Users read a car charger's state from a small display and three lamps under the roof of its control box. The openings above them need a clear cover. Sizes are in millimetres from the centre of the display's opening.

- Openings in the roof: 35 x 18 at (0, 0), and three of 4 mm at x -12, 0 and 12, y -17.
- The roof is 3 mm thick and may be sunk for the cover from above.
- A 0.2 mm adhesive film with matching openings lies over roof and cover. It must bond flat and seal all round. It is at least 49 wide and ends at y -35.5, with R20 corners.
- A car's wheel may press on it: 5,000 N over 150 x 76 mm, or 0.44 MPa.
- Rain, -25 to +40 C.
- 30,000 a year.

One clear piece covers all four openings, so there is one seat to mould and one edge to seal. It is cut from polycarbonate sheet on a steel-rule die, since a flat piece needs no mould of its own.

The lens is 41 x 36 mm. That leaves a rim of 3 mm beside the display's opening and 4 mm beyond the openings at both ends, on which it rests and is glued. Outside it, at least 4 mm of film still bonds to the roof all round. The corners have a 4 mm radius.

The wheel sets the thickness. Across the 18 mm opening, a strip 1 mm wide sees 0.44 x 18² / 8 = 17.8 N·mm. At 1.5 mm thick that is 17.8 / (1.5² / 6) = 47 MPa, under the 60 or so that polycarbonate bears. At 1 mm it would be 107 MPa. Sunk 1.5 mm, the lens lies flush, and half of the roof's thickness remains beneath it.

The part in FreeCAD (millimetres):

```python
"""Lens. Its origin is the middle of its underside, at (0, -5) from the centre of the display's opening; z points up, out of the roof."""

import FreeCAD as App
import Part
from FreeCAD import Vector

LENS = (41, 36, 4)
LENS_T = 1.5

x_size, y_size, radius = LENS

lens = Part.makeBox(x_size, y_size, LENS_T, Vector(-x_size / 2, -y_size / 2, 0))
corners = [
    e for e in lens.Edges
    if abs(e.Vertexes[0].Z - e.Vertexes[-1].Z) > LENS_T / 2
]
result = lens.makeFillet(radius, corners)
Part.show(result)
```
